Once a measuring probe has been set to its gap, its round shank must be held so that it no longer creeps.

Datum: a point on the shank's axis; x along it, z up.

- The brass shank is 3 mm across and lies half sunk in a groove in the frame's flat floor, which is at z 0.
- The probe's shoulder is at x −3.9, and an adjusting nut begins at x 3.2.
- Two M2 threads in the floor, at x 0 and 4 mm either side of the shank, take pan-head screws with heads 1.6 mm high. At 0.07 N m each pulls about 175 N.
- A cover lies at z 4.0.
- The probe is earthed through this part.
- Indoor use, dry. Build 400 a year, two per stage.

All 350 N of the screws should reach the shank and none the floor. The groove has the shank's own 3 mm diameter, but its centre lies 0.2 mm below the underside, so the saddle stops 0.2 mm above the floor and keeps squeezing.

The room under the cover sets the height. At 3.6 mm the top is at z 3.8, and counterbores 1.7 deep sink the screw heads below it. Over the groove 2.3 mm of metal remain. As a beam across 8 mm it sees 350 × 8/4 = 700 N mm, or about 130 MPa on a 6 mm width, so strong 7075-T6 suits. Left bare, it also conducts to earth.

The width of 6 mm fits between shoulder and nut, and 14 mm of length surrounds both counterbores. Groove, outline and holes are milled from the underside, then the top.

The part in CadQuery (millimetres):

```python
"""Probe saddle, drawn up from its underside: z 0 here is z 0.2 from the datum on the shank's axis."""

import cadquery as cq

M3_FINE = (3, 0.35)
M2_CLEAR = 2.4
M2_BORE = 4.3
SHANK_D = M3_FINE[0]
SADDLE_W, SADDLE_L, SADDLE_H, SADDLE_R, SADDLE_SCREW, SADDLE_HEAD_DEPTH = 6, 14, 3.6, 1, 4, 1.7
CLAMP_GAP = 0.2                           # left open under the saddle, so that its screws squeeze the shank

shank = (
    cq.Workplane("YZ")
    .center(0, -CLAMP_GAP)
    .circle(SHANK_D / 2)
    .extrude(SADDLE_W, both=True)
)

saddle = (
    cq.Workplane("XY")
    .box(SADDLE_W, SADDLE_L, SADDLE_H, centered=(True, True, False))
    .edges("|Z")
    .fillet(SADDLE_R)
    .cut(shank)
    .faces(">Z")
    .workplane(origin=(0, 0, SADDLE_H))
    .pushPoints([(0, -SADDLE_SCREW), (0, SADDLE_SCREW)])
    .cboreHole(M2_CLEAR, M2_BORE, SADDLE_HEAD_DEPTH)
)

result = saddle
```
